The rear castor of a parcel robot stands in a 72 mm hole in the chassis pan and needs a mount above it. Taking the pan's top face on the swivel axis as datum, the castor's 42 mm square plate has its top at 33 mm, with four M4 holes on a 32 mm square, and the fork must swivel freely below; the pan offers M4 threads at X ±12, Y ±57. It carries up to 100 N, and 2,000 are wanted a year.

A strip folded into a hat spans the hole with four bends and no welding. The legs stand 80 mm apart inside, clear of the 72 mm hole, and the top's underside lies at 33 mm. Feet turn outward to Y ±65, which puts the screws at ±57, outside the bends and open to a driver from above.

The strip is 3 mm 5052, which folds at an inner radius of 3 mm without cracking. Across the castor's holes, 50 N x 25.5 mm = 1,275 N mm acts on (44 - 9) x 3² / 6 = 52.5 mm³, only 24 MPa. The 44 mm width simply covers the castor's plate. Laser cutting and folding need no tool of their own.

CAD program (FreeCAD, mm):

```python
"""Castor bridge."""

import math

import FreeCAD as App
import Part
from FreeCAD import Vector

CLEAR = {3: 3.4, 4: 4.5, 5: 5.5, 6: 6.6}  # clearance holes, ISO 273 medium
CHASSIS_Z = 18
CHASSIS_T = 3
DECK_Z = CHASSIS_Z + CHASSIS_T
CASTOR_X = 170
CASTOR_H = 54
CASTOR_PITCH = 32
BRIDGE_W, BRIDGE_SPAN, BRIDGE_FOOT_Y = 44, 83, 65
BRIDGE_SCREWS = [(-CASTOR_X + x, y) for x in (-12, 12) for y in (-57, 57)]


def bent_strip(thickness, *points):
    """The section of a strip whose middle runs through the points, bent at an inner radius of its thickness."""
    radius = 1.5 * thickness
    points = [Vector(0, y, z) for y, z in points]
    runs = [(b - a).normalize() for a, b in zip(points, points[1:])]
    sides, starts, ends = [], [], []
    for offset in (-thickness / 2, thickness / 2):
        normal = Vector(offset, 0, 0)
        side = []
        start = points[0] + normal.cross(runs[0])
        starts.append(start)
        for corner, u, v in zip(points[1:], runs, runs[1:]):
            half = u.getAngle(v) / 2
            setback = radius * math.tan(half)
            inward = (v - u).normalize() * (radius / math.cos(half) - radius)
            a = corner - u * setback + normal.cross(u)
            middle = corner + inward + normal.cross((u + v).normalize())
            b = corner + v * setback + normal.cross(v)
            side.append(Part.LineSegment(start, a).toShape())
            side.append(Part.Arc(a, middle, b).toShape())
            start = b
        end = points[-1] + normal.cross(runs[-1])
        side.append(Part.LineSegment(start, end).toShape())
        ends.append(end)
        sides.append(side)
    first_end = Part.LineSegment(starts[1], starts[0]).toShape()
    last_end = Part.LineSegment(ends[0], ends[1]).toShape()
    return Part.Face(Part.Wire(sides[0] + [last_end] + sides[1][::-1] + [first_end]))


leg, top, foot = BRIDGE_SPAN / 2, CASTOR_H - DECK_Z + CHASSIS_T / 2, CHASSIS_T / 2
section = bent_strip(CHASSIS_T, (-BRIDGE_FOOT_Y, foot), (-leg, foot), (-leg, top), (leg, top), (leg, foot), (BRIDGE_FOOT_Y, foot))
bridge = section.translated(Vector(-BRIDGE_W / 2, 0, 0)).extrude(Vector(BRIDGE_W, 0, 0))
corners = [e for e in bridge.Edges
           if abs(e.CenterOfMass.y) > BRIDGE_FOOT_Y - 0.1 and abs(e.Length - CHASSIS_T) < 0.01]
bridge = bridge.makeFillet(4, corners)

holes = [(x, y) for x in (-CASTOR_PITCH / 2, CASTOR_PITCH / 2) for y in (-CASTOR_PITCH / 2, CASTOR_PITCH / 2)]
holes += [(x + CASTOR_X, y) for x, y in BRIDGE_SCREWS]
bridge = bridge.cut([Part.makeCylinder(CLEAR[4] / 2, CASTOR_H, Vector(x, y, -1)) for x, y in holes])

result = bridge
Part.show(result)
```
